A hand-pushed carriage of 7 kg runs along the face of a 40 mm square slotted beam, and this part ends its travel at either side. It holds a bought rubber buffer, 20 mm across and 15 mm long with a 10 mm long M6 stud, on an axis 33 mm off the beam's face, so that it meets the edge of a 10 mm plate on the carriage. Measured along the beam from the buffer's seat, the guide rail on the same face ends 24 mm toward the carriage, and at the tighter side the beam with its end cap stops 12 mm the other way. The beam's 8 mm slot runs along the middle of that face and takes M6 nuts. The operator may shove the carriage against the buffer with 200 N. It works indoors; 400 are needed a year.

The buffer must stand 33 mm off the beam with little length to spare, so the part is an angle: a foot on the beam and an upright for the buffer. The foot points toward the carriage, under the buffer, and at 23 mm it stops 1 mm short of the rail. The upright takes the other 10 mm, which is also the full length of the stud's thread.

A 200 N shove at 33 mm tries to tip the angle over its outer edge. The M6 screw, 24 mm from that edge, holds it with 275 N. That bends the 8 mm foot to about 15 MPa where it meets the upright, far below the yield of 6061-T6. A 6 mm radius fills the inner corner.

The screw's head lies beneath the buffer, so the foot is screwed down first. At 400 a year I mill the angle from flat bar, 24 mm wide, and drill and tap its two holes in a jig.

The part in FreeCAD (millimetres):

```python
"""End stop. An angle that holds a buffer in line with the carrier plate."""

import FreeCAD as App
import Part
from FreeCAD import Vector

RIGHT = Vector(1, 0, 0)
BACK = Vector(0, 1, 0)
CLEAR = {3: 3.4, 4: 4.5, 5: 5.5, 6: 6.6, 8: 9}

BUFFER_D = 20
END_STOP_W, END_STOP_H, END_STOP_T, END_STOP_FOOT, END_STOP_SCREW = 24, 43, 10, (23, 8), 14  # the foot's length and thickness
END_STOP_HOLE = Part.makeCylinder(CLEAR[6] / 2, END_STOP_FOOT[1], Vector(-END_STOP_SCREW, 0, 0), BACK)
END_STOP_THREAD = Part.makeCylinder(6 / 2, END_STOP_T, Vector(0, END_STOP_H - BUFFER_D / 2, 0), RIGHT)

END_STOP_OUTLINE = [(-END_STOP_FOOT[0], 0), (END_STOP_T, 0), (END_STOP_T, END_STOP_H), (0, END_STOP_H), (0, END_STOP_FOOT[1]), (-END_STOP_FOOT[0], END_STOP_FOOT[1])]

points = [Vector(x, y, -END_STOP_W / 2) for x, y in END_STOP_OUTLINE]
p = Part.Face(Part.makePolygon(points + points[:1])).extrude(Vector(0, 0, END_STOP_W))

# the inner corner between foot and upright
corner = Vector(0, END_STOP_FOOT[1], 0)
p = p.makeFillet(6, [e for e in p.Edges if e.CenterOfMass.distanceToPoint(corner) < 0.01])

result = p.cut(END_STOP_HOLE).cut(END_STOP_THREAD)
Part.show(result)
```
